The pinion starts a flat gear train in the fork of a robot's forearm; the train bends the wrist.

It goes on the output shaft of a small bevel gearbox. From the shaft's shoulder, the seat is 8.02 mm in diameter and 10.5 mm long, with a key 2 mm wide from 1 to 9 mm. The next gear has 54 teeth of module 1 at 20 degrees, each 0.06 mm thin, from 0 to 6 mm, on an axis 42 mm away. The nearest wall is 21 mm from the shaft's axis, and the cover closes the case 12.4 mm from the shoulder.

The wrist's peak torque is 45 N m, 60 to 1 lies between and a quarter is lost on the way, so the pinion passes 1 N m at up to 4,000 rpm, in grease. We need 1,000 a year and cannot grind tooth flanks.

A centre distance of 42 mm with 54 teeth leaves 30 for the pinion, so its tips are 32 mm across and clear the wall by 5 mm.

The load is small: 1 / 0.015 = 67 N at the teeth. Six millimetres of face, matching the next gear, is plenty. The key is the longer feature, since it reaches 9 mm from the shoulder. A hub 18 mm across carries the bore on to 10 mm, so the key bears along its full length. The hub is smaller than the tooth roots, which lets the hob run out over it.

At 4,000 rpm wear decides the material, so the pinion is 16MnCr5, turned, hobbed and case hardened. The bore is ground afterwards to 8.03 mm. A bore of 8 mm would press onto the shaft by 0.02 mm, which takes nearly 5 kN at a friction of 0.1, all of it through the small gearbox's bearings; they would be dented. At 8.03 mm the pinion slides on with 0.01 mm of play and is set in retaining compound, which holds it without an end screw. The teeth are 0.06 mm thin to absorb the quench.

CAD program (CadQuery, mm):

```python
"""Bend pinion. Z is the shaft's axis: the shaft's shoulder is at z = 72, and the hub points to +Z, toward the cover."""

import math
import cadquery as cq

LEAD_IN = 0.5
KEY_WIDTH, KEY_IN_HUB = 2, 1  # DIN 6885 A, by shaft
MODULE, COUNT = 1, 30
BACKLASH = 0.06
SHAFT = 8
BORE = 8.03  # The bore slides onto the 8.02 mm shaft and is set in retaining compound
HUB = 18
J5_GEARS_FROM = 72
J5_GEARS_WIDE = 6

low = J5_GEARS_FROM
high = low + J5_GEARS_WIDE
end = high + 4
tip = MODULE * (COUNT + 2)


def polar(r, angle):
    return r * math.cos(math.radians(angle)), r * math.sin(math.radians(angle))


def tooth_outline(sketch):
    """Involute teeth at 20 degrees, one of them on +X; their tips stand a little outside the blank."""
    pitch, pressure = MODULE * COUNT / 2, math.radians(20)
    base, root, top = pitch * math.cos(pressure), pitch - 1.25 * MODULE, pitch + 1.1 * MODULE
    middle = pitch + 0.2 * MODULE

    def half(r):
        roll = math.acos(min(base / r, 1))
        return math.degrees((math.pi * MODULE / 2 - BACKLASH) / (2 * pitch) + math.tan(pressure) - pressure - math.tan(roll) + roll)

    sketch = sketch.moveTo(*polar(root, -half(base)))
    for k in range(COUNT):
        at = 360 * k / COUNT
        if k:
            sketch = sketch.lineTo(*polar(root, at - half(base)))
        sketch = (
            sketch.lineTo(*polar(base, at - half(base)))
            .threePointArc(polar(middle, at - half(middle)), polar(top, at - half(top)))
            .lineTo(*polar(top, at + half(top)))
            .threePointArc(polar(middle, at + half(middle)), polar(base, at + half(base)))
            .lineTo(*polar(root, at + half(base)))
        )
    return sketch.close()


blank = (
    cq.Workplane("XZ")
    .polyline([
        (BORE / 2 + LEAD_IN, low),
        (tip / 2 - LEAD_IN, low),
        (tip / 2, low + LEAD_IN),
        (tip / 2, high - LEAD_IN),
        (tip / 2 - LEAD_IN, high),
        (HUB / 2, high),
        (HUB / 2, end - LEAD_IN),
        (HUB / 2 - LEAD_IN, end),
        (BORE / 2 + LEAD_IN, end),
        (BORE / 2, end - LEAD_IN),
        (BORE / 2, low + LEAD_IN),
    ])
    .close()
    .revolve(360, (0, 0, 0), (0, 1, 0))
)

keyway = cq.Workplane("XY", origin=(0, 0, low)).box(
    SHAFT / 2 + KEY_IN_HUB, KEY_WIDTH, end - low, centered=(False, True, False)
)

gaps = tooth_outline(cq.Workplane("XY", origin=(0, 0, low)).circle(tip / 2 + 2)).extrude(high - low)

result = blank.cut(keyway).cut(gaps)
```
